- Floor and front lip of the pan that carries a small air conditioner, about 24 kg, and collects its condensate.
- Datums: the step it stands on, and the pan's front face.
- Wall round the sides and rear: 438 mm apart inside, rear 390 mm back, corner radius 10 mm. Watertight joint.
- A channel 14 mm high stands on the step, from 115 to 198 mm back, and is welded under the floor to hold it up there.
- Compressor, 7.6 kg, on three rubber feet that stand 15 mm up; the rearmost edge of these is 297.7 mm back.
- A fan shroud's sheet stands 315 mm back and reaches down to 5 mm above the step.
- The fan's slinger ring, 350 mm back, comes down to 7.5 mm above the step. It must clear the floor by 6 to 7 mm and skim water held 8 mm up.
- The evaporator is screwed to the front lip 25 mm up, at -206 and +91 mm from the middle.
- Always damp. The maker's presses draw at most 400 mm.
- 300 a year.

Two levels are needed: a dry one for the compressor, 15 mm up, and a sump that the slinger can reach. At 438 mm the floor is too wide to draw here, so I fold it from 1 mm DC01 and weld it into the wall.

The sump lies flat on the step. Its upper face is 1 mm up, which leaves 7.5 - 1 = 6.5 mm under the ring and water 7 mm deep.

The ramp has little room. It starts 299 mm back and ends at 312 mm. With the bends counted, the upper level stays flat for 0.8 mm beyond the rubber feet, and the sump is flat 2 mm before the shroud.

The front turns up by 19 mm as a lip, so there is no seam there. It has two 4.5 mm holes for the evaporator's screws and one for an earth stud. The rear corners are rounded to 10 mm to fit the wall.

Zinc plating and powder follow the welding, since the pan stands wet.

The part in CadQuery (millimetres):

```python
"""Pan floor.

The step lies at z = 165 and the pan's front face at x = 25; x runs to the rear, and y = 0 is the middle.
"""

import math
import cadquery as cq

THIN = 1.0  # thickness of the sheet
CLEAR_4 = 4.5
STUD_4 = 4  # self-clinching studs
STEP_Z = 165
COOLER_FRONT = 24
COOLER_REAR = 418
COOLER_SIDE = 221
PAN_FRONT, PAN_REAR, PAN_SIDE = COOLER_FRONT + THIN, COOLER_REAR - 2 * THIN, COOLER_SIDE - THIN
PAN_Z, PAN_RIM, PAN_CORNER = 179, 198, 11
SUMP_X = (319, 337)
RAMP_X = 324  # where the floor falls to the sump
PAN_INSIDE = PAN_SIDE - THIN
PAN_SCREW_Z = 190
COIL_Y = -195
EVAPORATOR_LENGTH = 275
EVAPORATOR_END = COIL_Y + EVAPORATOR_LENGTH
EVAPORATOR_SCREW = 11
PAN_BOND_Y = 190  # earth stud for the painted pan

# section of the folded sheet: underside, then upper side, with sharp corners
ramp_angle = math.atan2(PAN_Z - STEP_Z, SUMP_X[1] - RAMP_X)
mitre = THIN * math.tan(ramp_angle / 2)
under = [(PAN_FRONT, PAN_RIM), (PAN_FRONT, PAN_Z), (RAMP_X, PAN_Z), (SUMP_X[1], STEP_Z), (PAN_REAR - THIN, STEP_Z)]
upper = [
    (PAN_FRONT + THIN, PAN_RIM),
    (PAN_FRONT + THIN, PAN_Z + THIN),
    (RAMP_X + mitre, PAN_Z + THIN),
    (SUMP_X[1] + mitre, STEP_Z + THIN),
    (PAN_REAR - THIN, STEP_Z + THIN),
]

floor = (
    cq.Workplane("XZ", origin=(0, PAN_INSIDE, 0))
    .polyline(under + upper[::-1])
    .close()
    .extrude(2 * PAN_INSIDE)
)

# bends: inside radius, then outside radius
for radius, corners in (
    (THIN, (upper[1], under[2], upper[3])),
    (2 * THIN, (under[1], upper[2], under[3])),
):
    for x, z in corners:
        floor = floor.edges(cq.selectors.NearestToPointSelector((x, 0, z))).fillet(radius)

floor = floor.edges("|Z and >X").fillet(PAN_CORNER - THIN)

# evaporator screws and earth stud in the front wall
front = cq.Workplane("YZ", origin=(PAN_FRONT, 0, PAN_SCREW_Z))
evaporator_holes = (
    front.pushPoints([(COIL_Y - EVAPORATOR_SCREW, 0), (EVAPORATOR_END + EVAPORATOR_SCREW, 0)])
    .circle(CLEAR_4 / 2)
    .extrude(2 * THIN)
)
stud_hole = front.center(PAN_BOND_Y, 0).circle(STUD_4 / 2).extrude(2 * THIN)

result = floor.cut(evaporator_holes).cut(stud_hole)
```
